Please design the flag that tells the control when an indexing cam is in its dwell. It bolts to the end of the cam's shaft, which is 16 mm in diameter with an M6 thread in its centre and turns at 54 rpm. A 4 mm dowel in the pulley behind stands 4.8 mm out past the shaft's end, 15 mm from the axis, and marks mid-dwell. The dwell lasts 60 degrees of a turn, and the signal must stay inside it. An inductive switch with an 8 mm face and 2 mm range looks back at the shaft's end from 6 mm in front of it, centred 27 mm from the axis. The steel pulley lies 0.2 mm behind the shaft's end. Keep within 34 mm of the axis. Four a year.

An inductive switch sees any metal, but has its full range only on steel and roughly 0.4 of it on aluminium, so the flag is laser-cut S235, zinc plated. At 5 mm thick it leaves a 1 mm gap to the switch, half its range. Where there is no flag, the switch faces the pulley over 6.2 mm, too far to respond.

The flag is a 40 degree sector of 31 mm radius, centred on the dowel. The switch's own face adds about 8.5 degrees at each edge at a radius of 27, so the signal lasts about 57 degrees, just inside the 60 degree dwell.

A round hub of 15 mm radius seats on the shaft's end, with a 6.6 mm hole for the M6 screw. The dowel hole is 4.1 mm: loose enough to slip on, and tight enough to fix the timing to within a degree, with the screw hole's play counted.

The model, in build123d:

```python
"""Dwell cam."""

from math import cos, radians, sin
from build123d import *

UP = (0, 0, 1)
DOWN = (0, 0, -1)
RIGHT = (1, 0, 0)
REAR = (0, 1, 0)
CUT = Mode.SUBTRACT
CLEAR = {3: 3.4, 4: 4.5, 5: 5.5, 6: 6.6, 8: 9, 10: 11, 12: 13.5}  # ISO 273


def polar(radius, angle, z=0):
    return (radius * cos(radians(angle)), radius * sin(radians(angle)), z)


def facing(point, way):
    across = REAR if abs(way[0]) > 0.9 else RIGHT if abs(way[0]) < 0.1 else UP
    return Plane(origin=tuple(point), x_dir=across, z_dir=tuple(way)).location


def bosses(points, way, diameter, height, mode=Mode.ADD):
    with Locations(*[facing(p, way) * Pos(0, 0, height / 2) for p in points]):
        Cylinder(diameter / 2, abs(height), mode=mode)


def holes(points, way, diameter, depth, lead_in=0):
    """Holes into the face that looks along way."""
    bosses(points, way, diameter, -depth, CUT)
    if lead_in:
        with Locations(*[facing(p, way) * Pos(0, 0, -lead_in / 2) for p in points]):
            Cone(diameter / 2, diameter / 2 + lead_in, lead_in, mode=CUT)


DWELL_CAM_T = 5
DWELL_PIN_R = 15  # a dowel in the keyed pulley times the dwell cam
DWELL_FLAG_R = 31

with BuildPart() as cam:
    with BuildSketch():
        Circle(DWELL_FLAG_R)
        Polygon((0, 0), polar(40, -20)[:2], polar(40, 20)[:2], align=None, mode=Mode.INTERSECT)
        Circle(15)
        Circle(CLEAR[6] / 2, mode=CUT)
    extrude(amount=DWELL_CAM_T)
    holes([(DWELL_PIN_R, 0, 0)], DOWN, 4.1, DWELL_CAM_T)

result = cam.part
```
